A planet gear runs on loose needles between two steel plates, and something must keep gear and needles off the plates. That is this part's job, once at each end of every planet.

Measured along the pin from one plate, the other stands at 11.2. The gear is 10 wide and should keep 0.2 to 0.4 of end play in all. The pin is Ø8. The needles, 9.8 long, fill the ring between the pin and the gear's Ø13 bore, whose mouth opens to Ø13.6. The tooth roots lie at Ø19.6, and the teeth must stay clear.

The endwise forces on the gear nearly cancel, but they tip it with up to 2.2 Nm, so its faces rub lightly. It turns at up to 1,400 rpm in grease. We use 18,000 of these a year.

What is needed is a thin, hard, flat ring. Hard spring steel strip already has the thickness and the surface, and at 18,000 a year a compound die that pierces and blanks in one stroke pays. Tumbling then takes off the burr.

Thickness follows from the gap: 11.2 - 10 - 2 × 0.46 leaves 0.28 mm of end play, in the middle of the range asked for.

The outside is Ø16. It overlaps the gear's face by 1.2 mm all round the Ø13.6 mouth, so it covers the needles' ends, and it stays 1.8 mm inside the tooth roots. The Ø8.15 hole slips over the pin with 0.15 mm to spare, which leaves the washer free to turn. Both sides are alike, so it can't be fitted the wrong way round.

CAD program (build123d, mm):

```python
"""Thrust washer."""

from build123d import *

WASHER_BORE, WASHER_D, WASHER_T = 8.15, 16, 0.46  # guides the needles' ends and the planet's face

with BuildPart() as washer:
    with BuildSketch():
        Circle(WASHER_D / 2)
        Circle(WASHER_BORE / 2, mode=Mode.SUBTRACT)
    extrude(amount=WASHER_T)

result = washer.part
```
